A servo motor's stator core, about 40 mm long, is to be stacked from identical sheets and bonded into a housing bore of 90.05 mm. Inside it turns a ten-pole magnet rotor, 53.85 mm across, at up to 6,000 rpm, with about 0.9 T under each 14 mm wide magnet; round the core sit twelve coils, each on a tooth of its own, with 52 turns of 0.8 mm wire laid by a needle that needs a 2 mm lane. The motor must run smoothly and cool itself without a fan, and 2,000 motors are built a year.

Ten poles at 6,000 rpm take the flux through 500 cycles a second, so the iron must be thin. I choose 0.35 mm M270-35A. A stack of 114 sheets measures 39.9 mm, and 228,000 sheets a year pay for a progressive die.

The 55 mm bore leaves a gap of 0.58 mm. Each 7.4 mm tooth carries one magnet's flux, about 0.9 x 14 / 7.4 = 1.7 T. Half of it returns through the 4.25 mm back iron at 1.5 T. Narrower iron would saturate, and wider iron would take room from the copper.

Each slot has about 120 mm² for two coil sides with 52 mm² of copper, which leaves room for liners and the needle's lane. The mouth is 2.5 mm wide: the needle passes, and the tooth tips still cover most of the bore, which keeps cogging low. The slot's outer corners are rounded to 0.6 mm.

Bonding varnish joins the sheets without welds that would short them.

CAD program (build123d, mm):

```python
"""Stator lamination."""

import math
from build123d import *

STATOR_D = 90
STATOR_BORE = 55
SHEET_T = 0.35
SLOTS, TOOTH_W, SLOT_FLOOR_D, SLOT_MOUTH, TOOTH_TIP, TOOTH_NECK, SLOT_R = 12, 7.4, 81.5, 2.5, 1, 2.3, 0.6


def polar(radius, angle):
    return radius * math.cos(math.radians(angle)), radius * math.sin(math.radians(angle))


def slot_corners():
    """One stator slot about +x, from its mouth round to its mouth."""
    tooth = 180 / SLOTS
    flank = lambda r: polar(r, tooth - math.degrees(math.asin(TOOTH_W / 2 / r)))
    half = [(STATOR_BORE / 2 - 1, SLOT_MOUTH / 2), (STATOR_BORE / 2 + TOOTH_TIP, SLOT_MOUTH / 2), flank(STATOR_BORE / 2 + TOOTH_NECK), flank(SLOT_FLOOR_D / 2)]
    return [(x, -y) for x, y in half] + [(SLOT_FLOOR_D / 2, 0)] + half[::-1]


with BuildSketch() as slot:
    Polygon(*slot_corners(), align=None)
    fillet(slot.vertices().group_by(Axis.X)[-2], SLOT_R)
with BuildPart() as lamination:
    with BuildSketch():
        Circle(STATOR_D / 2)
        Circle(STATOR_BORE / 2, mode=Mode.SUBTRACT)
        with PolarLocations(0, SLOTS):
            add(slot.sketch, mode=Mode.SUBTRACT)
    extrude(amount=SHEET_T)

result = lamination.part
```
